- Closes the control console of a field robot and carries its controls. One is made.
- Datum: the mast's axis and the seam with the console's base; y runs rearward.
- Base outline: 104 mm wide from y -18 to 76, narrowing to 44 mm at y 112, corners 12 mm.
- Six posts for 2.9 mm tapping screws rise 21.5 mm above the seam, at (±34, -8), (±44, 30) and (±22, 84).
- A 20 mm mast passes through. The antenna on it is 148 mm across, 114 mm above the seam.
- Stop button: 16 mm thread, 30 mm head, to be hit from above with 50 N.
- Two keys with 12 mm threads, a 5 mm lamp, and a rocker switch, 19 x 12.7 mm, that snaps behind a 2.5 mm panel.
- Display: board holes 75 x 31 mm, frame 71.3 x 24.3 mm and 7.6 mm high, under a clear pane 78 x 31 x 1 mm.
- Light rain.

A single shell with this many openings would need a mould or much milling. I print it in PA12 powder, where holes, pillars and recess cost nothing extra.

Walls and roof are 2.5 mm, which is also what the rocker's catches need. The lid is 24 mm high, so its roof rests on the six screw posts.

The stop button goes on the tail at y 94. Its head then begins at 79 mm, 5 mm outside the antenna's 74 mm radius, and a hand reaches it from above. The two rear posts stand 24 mm from it and take the blow.

The display hangs on four pillars 6.4 mm long, which bring its frame 0.3 mm under the pane. The pane lies flush in a 1 mm recess with a ledge all round for sealant. The mast's hole is 20.8 mm, a loose fit. That leaves a gap of 0.4 mm all round in a flat roof, which left open would let rain in on the wiring. I close it with a bead of neutral silicone, 3 mm wide, laid round the mast once the console is clamped there. Whoever lifts the lid cuts the bead and lays a new one afterwards. The upper edge is rounded to 3 mm.

CAD program (build123d, mm):

```python
"""Console lid. z = 0 is the underside of the console's base, so the seam lies at z = 23."""

from build123d import *

CLEAR = {3: 3.4, 4: 4.5, 5: 5.5, 6: 6.6}  # ISO 273 clearance holes
CONSOLE_HIGH = (104, -18, 76, 44, 112)
CONSOLE_SPLIT = 23
CONSOLE_H = 47
CONSOLE_R = 12
CONSOLE_WALL = 2.5
CONSOLE_BORE = 20.4
CONSOLE_SCREWS = [(s * x, y) for x, y in ((34, -8), (44, 30), (22, 84)) for s in (-1, 1)]
BUTTON_AT, BUTTON_HOLE = (0, 94), 16.4  # the stop button stands outside the antenna's outline
ROCKER_AT, ROCKER_HOLE, LAMP_AT, LAMP_D = (-30, 10), (19.4, 13.1), (0, 25), 5
KEYS = {"start": (21, 17), "mode": (39, 9)}
KEY_D = 12
LCD_HOLES = (75, 31)
LCD_FRAME = (71.3, 24.3, 7.6)
LCD_Y = 54
PANE, PANE_T = (78, 31), 1  # it seals the display's window
ON_FLOOR = (Align.CENTER, Align.CENTER, Align.MIN)


def rounded_polygon(corners):
    """A polygon from corners (x, y, radius)."""
    with BuildSketch() as outline:
        Polygon(*[c[:2] for c in corners], align=None)
        for x, y, r in corners:
            if r:
                fillet(outline.vertices().sort_by_distance((x, y, 0))[0], r)
    return outline.sketch


def console_outline(size, z, inset=0.0):
    width, front, back, tail, end = size
    half = [(width / 2, front, CONSOLE_R), (width / 2, back, CONSOLE_R), (tail / 2, end, CONSOLE_R)]
    with BuildSketch(Plane.XY.offset(z)) as outline:
        add(rounded_polygon(half + [(-x, y, r) for x, y, r in reversed(half)]))
        if inset:
            offset(amount=-inset)
    return outline.sketch


CONSOLE_ROOF = CONSOLE_H - CONSOLE_WALL
LCD_Z = CONSOLE_H - PANE_T - 0.3 - LCD_FRAME[2]
LCD_SCREWS = [(s * LCD_HOLES[0] / 2, LCD_Y + t * LCD_HOLES[1] / 2) for s in (-1, 1) for t in (-1, 1)]

with BuildPart() as lid:
    extrude(console_outline(CONSOLE_HIGH, CONSOLE_SPLIT), CONSOLE_H - CONSOLE_SPLIT)
    fillet(lid.edges().group_by(Axis.Z)[-1], 3)
    extrude(console_outline(CONSOLE_HIGH, CONSOLE_SPLIT, CONSOLE_WALL), CONSOLE_ROOF - CONSOLE_SPLIT, mode=Mode.SUBTRACT)
    with Locations(*[(x, y, LCD_Z) for x, y in LCD_SCREWS]):
        Cylinder(2.75, CONSOLE_ROOF - LCD_Z, align=ON_FLOOR)
        Cylinder(0.85, 5.6, align=ON_FLOOR, mode=Mode.SUBTRACT)
    with BuildSketch(Plane.XY.offset(CONSOLE_H)):
        Circle(CONSOLE_BORE / 2 + 0.2)  # for the mast; silicone seals the gap once the console is clamped
        for at, d in [(BUTTON_AT, BUTTON_HOLE), (LAMP_AT, LAMP_D + 0.3), *[(p, KEY_D + 0.4) for p in KEYS.values()], *[(p, CLEAR[3]) for p in CONSOLE_SCREWS]]:
            with Locations(at):
                Circle(d / 2)
        with Locations(ROCKER_AT):
            Rectangle(*ROCKER_HOLE)
        with Locations((0, LCD_Y)):
            Rectangle(LCD_FRAME[0] + 0.6, LCD_FRAME[1] + 0.6)
    extrude(amount=-CONSOLE_WALL, mode=Mode.SUBTRACT)
    with BuildSketch(Plane.XY.offset(CONSOLE_H)):
        with Locations((0, LCD_Y)):
            RectangleRounded(PANE[0] + 0.6, PANE[1] + 0.6, 2.3)
    extrude(amount=-PANE_T, mode=Mode.SUBTRACT)

result = lid.part
```
